A toy's mist comes from a thin vibrating disc, 16 mm across, held in a soft silicone ring. This part clamps the ring in its cup. Datum: the disc's axis at the cup's rim; forward is positive, mm.

- Ring: 19 outside, 13 inside, 4.0 thick when free. It must end up 3.4 thick, level with the rim, whatever the screw torque.
- Cup: 21.4 outside. Beside it, at ±13.2, are two wells 4.8 wide with floors at -5.9. 2.3 mm screws come forward through those floors and reach 6.5 past them.
- The mist needs a free opening of 9 or more.
- Two 0.6 leads leave the disc at the top, about 5 above the axis, and run upward over the front.
- A funnel, 12 across, comes down from above in assembly and ends up at +4.3. It must not catch the leads.
- Damp air; 100,000 a year.

An even squeeze matters most, since a tilted or bowed clamp leaks. The plate is therefore 3 mm thick over the 26.4 mm between its screws; at half that it would bend eight times as far.

Two bosses, 4.5 mm across, reach 5.9 mm back and bottom in the wells. They set the ring at 3.4 mm, so a hard-driven screw cannot crush it. The screws cut their own thread in these bosses, in pilots that taper from 1.87 mm at the bosses' ends to 1.72 mm at the plate's front.

The opening is 9.5 mm, with a slot 3 mm wide above it for the leads. The plate still presses on nearly all of the ring. On the front, two ribs 0.9 mm high stand either side of the leads. They guard them while the funnel passes and still leave 0.4 mm to it.

ABS is stiff enough and stands damp air. Plate and bosses draw in one direction, so the mould is simple.

The model, in FreeCAD:

```python
"""Disc retainer."""

import math
import FreeCAD as App
import Part
from FreeCAD import Vector

DRAFT = 0.75
SIDES = (1, -1)  # left, right
SMALL_PILOT = 1.8
SMALL_BOSS = 4.8
PORT_THROAT = 9.5
SEAL_T = 3.4
CUP_D, DISC_SCREW_X, DISC_WELL = 21.4, 13.2, 2.5
DISC_PLATE, LEAD_GUARD = 3, 0.9  # the retainer bows under 0.1 mm on the seal; two ribs keep the face's funnel off the disc's leads


def both_sides(places):
    return [(side * x, y) for side in SIDES for x, y in places]


def pins(d, root, tip, places, draft=DRAFT):
    """Drafted rounds, d across at the tip: bosses, or the pins that form holes."""
    way = math.copysign(1, tip - root)
    wide = d / 2 + abs(tip - root) * math.tan(math.radians(draft))
    return [Part.makeCone(wide, d / 2, abs(tip - root), Vector(x, y, root), Vector(0, 0, way)) for x, y in places]


def block(w, l, root, tip, at=(0, 0), draft=DRAFT):
    """A drafted block, w by l at the tip."""
    grow = 2 * abs(tip - root) * math.tan(math.radians(draft))
    outlines = []
    for z, wide, long in ((root, w + grow, l + grow), (tip, w, l)):
        corners = [(-1, -1), (1, -1), (1, 1), (-1, 1), (-1, -1)]
        outlines.append(Part.makePolygon([Vector(at[0] + i * wide / 2, at[1] + j * long / 2, z) for i, j in corners]))
    return Part.makeLoft(outlines, True, True)


def slot(start, end, d, height):
    """An upright slot, d wide, between two arc centres."""
    along = (end - start).normalize() * (d / 2)
    side = Vector(-along.y, along.x, 0)
    outline = [
        Part.LineSegment(start - side, end - side),
        Part.Arc(end - side, end + along, end + side),
        Part.LineSegment(end + side, start + side),
        Part.Arc(start + side, start - along, start - side),
    ]
    return Part.Face(Part.Wire([e.toShape() for e in outline])).extrude(Vector(0, 0, height))


screws = both_sides([(DISC_SCREW_X, 0)])

retainer = Part.makeCylinder(CUP_D / 2, DISC_PLATE)
retainer = retainer.fuse(slot(Vector(-DISC_SCREW_X, 0, 0), Vector(DISC_SCREW_X, 0, 0), SMALL_BOSS - 0.1, DISC_PLATE)).removeSplitter()
retainer = retainer.cut(Part.makeCylinder(PORT_THROAT / 2, DISC_PLATE))
retainer = retainer.cut(slot(Vector(0, 4, 0), Vector(0, 6, 0), 3, DISC_PLATE))  # for the disc's leads; the seal is backed all round

ribs = [block(1, 4, DISC_PLATE, DISC_PLATE + LEAD_GUARD, (side * 2.1, CUP_D / 2 - 2.6)) for side in SIDES]
bosses = pins(SMALL_BOSS - 0.3, 0, -SEAL_T - DISC_WELL, screws)
retainer = retainer.multiFuse(ribs + bosses).removeSplitter()

for pilot in pins(SMALL_PILOT - 0.1, -SEAL_T - DISC_WELL - 1, DISC_PLATE + 1, screws, 0.5):
    retainer = retainer.cut(pilot)

result = retainer.removeSplitter()
Part.show(result)
```
